This is the lower half of a toy's storage box, which is also the stand the toy works on. Datum: centre of the underside, z up.

- The lid's skirt ends at z = 48. Inside it measures 156.8 x 106.8 mm there, leaning in 1° upward; outside it is 160 x 110 with 7.5 mm corners.
- The middle of each long skirt has a window 14 mm wide, with its lower edge at z = 50.6. The lid must hold by these and come off with a 10 to 20 N lift.
- Parts of the lid hang down to z = 54.1 in the middle of both long sides.
- It stores a 90 mm dropper apart from small spare plates.
- It carries about 190 g and must stand flat on a table.
- Damp, salty contents; children's handling.
- 30,000 a year, at the lowest cost.

The largest piece of a cheap toy, with salty contents, wants the cheapest tough resin, so it is moulded in PP. The sides lean 1.7° up to a shoulder of 158.8 x 108.8 mm at z = 48, just inside the lid's edge. Above it a neck, 1.2 thick and 6 high, stands in the skirt with 0.3 mm a side, and ends 0.1 under the lid's hanging parts.

A catch 13 mm wide on each long side fits the 14 mm window. It stands out 0.9 and laps the skirt by 0.6. The 45° ramp underneath lets a pull free the lid, and the upper ramp is steeper, so closing is easier.

A divider up to z = 46, 2 mm thick at its root, makes two bays about 75 x 102, long enough for the dropper. The sprue sits in the middle of the underside. A conical dimple 5 across and 1.5 deep takes its stub inside the floor's underside, and a pad inside keeps the floor's thickness.

The tub stands on four feet under the corners of the floor, 8 across and 1 high, so the table lies at z = -1. The walls, 1.7 to 2.6 thick, cool after the 1.4 floor and squeeze it. A thin PP floor is commonly out of flat by up to 0.5% of its length, here 0.7 in 145. If a plain floor bowed downward by that much, its edges would lift by 0.7 and the toy would rock; on the feet it stays 0.3 clear of the table. Floor and foot together are 2.4 thick, less than the walls at their thickest, so the feet don't lengthen the cooling.

The model, in CadQuery:

```python
"""Tub."""

import math
import cadquery as cq

DRAFT = 1
FINE_DRAFT = 0.6  # ribs, cores and grooves
PLAY = 0.2
TUB_L, TUB_W, TUB_H, TUB_R, TUB_FOOT_R, TUB_DRAFT = 158.8, 108.8, 54, 7.5, 5.5, 1.7
NECK_STEP, NECK_WALL, TUB_FLOOR = 1.35, 1.2, 1.4  # the neck stands inside the lid
DIVIDER_T, DIVIDER_H = 2, 46
FEET_D, FEET_H, FEET_L, FEET_W = 8, 1, 136, 86  # they keep a bowed floor off the table; length and width are between their middles
GATE_SPOT_D, GATE_SPOT_ANGLE, GATE_PAD_D = 5, 118, 7  # the sprue's stub is spotted off inside the floor's underside; a pad inside keeps the wall
CATCH_L, CATCH_OUT, CATCH_LAND = 13, 0.9, 0.5  # it catches by 0.6 on a ramp of 45 degrees: a lift of 10 to 20 N frees the lid
LID_W = 110
LID_WALL = 1.6
LID_Z = 48
WINDOW_Z = 50.6
GATE_SPOT_H = GATE_SPOT_D / 2 / math.tan(math.radians(GATE_SPOT_ANGLE / 2))


def panel(length, width, radius=0):
    outline = cq.Sketch().rect(length, width)
    return outline.vertices().fillet(radius) if radius else outline


def drafted(outline, start, end, lean=DRAFT):
    """The outline extruded from z = start to z = end, its sides leaning in."""
    base = cq.Plane(origin=(0, 0, start), xDir=(1, 0, 0), normal=(0, 0, end - start))
    return cq.Workplane(base).placeSketch(outline).extrude(abs(end - start), taper=lean)


def turned(profile):
    """A body of revolution about z, through (radius, z) corners."""
    return cq.Workplane("XZ").polyline(profile).close().revolve(360, (0, 0), (0, 1))


def tub_outline(inset, radius=TUB_R):
    return panel(TUB_L - 2 * inset, TUB_W - 2 * inset, radius)


def tub_room():
    outline = tub_outline(NECK_STEP + NECK_WALL, TUB_R - NECK_WALL)
    room = drafted(outline, TUB_H, TUB_FLOOR, FINE_DRAFT)
    return room.faces("<Z").edges().fillet(TUB_FOOT_R - TUB_FLOOR)


def lid_catch():
    """On the neck's front. The lower edge of the lid's window rides over a ramp both ways, and the lid's skirt bows out."""
    neck = TUB_W / 2 - NECK_STEP
    crest = WINDOW_Z + PLAY / 2 + (neck + CATCH_OUT) - (LID_W / 2 - LID_WALL)
    return (
        cq.Workplane("YZ", origin=(0, -neck, crest))
        .polyline([(0.5, -CATCH_OUT - 0.5), (-CATCH_OUT, 0), (-CATCH_OUT, CATCH_LAND), (0.5, TUB_H - crest)])
        .close()
        .extrude(CATCH_L / 2, both=True)
    )


def gate_pad():
    top = TUB_FLOOR + GATE_SPOT_H
    return turned([(0, TUB_FLOOR), (GATE_PAD_D / 2, TUB_FLOOR), ((GATE_PAD_D - GATE_SPOT_D) / 2, top), (0, top)])


def gate_spot():
    return turned([(0, 0), (GATE_SPOT_D / 2, 0), (0, GATE_SPOT_H)])


divider = drafted(panel(DIVIDER_T, TUB_W), 0, DIVIDER_H, FINE_DRAFT)

# on the flat of the floor, close to its corners
feet = (
    cq.Workplane("YX")
    .rarray(FEET_W, FEET_L, 2, 2)
    .circle(FEET_D / 2)
    .extrude(FEET_H, taper=DRAFT)
)

tub = (
    drafted(tub_outline(0), LID_Z, 0, TUB_DRAFT)
    .faces("<Z").edges().fillet(TUB_FOOT_R)
    .union(drafted(tub_outline(NECK_STEP), LID_Z, TUB_H, FINE_DRAFT))
    .cut(tub_room().cut(divider))
    .union(lid_catch())
    .union(lid_catch().rotate((0, 0, 0), (0, 0, 1), 180))
    .union(gate_pad())
    .cut(gate_spot())
    .union(feet)
)

result = tub
```
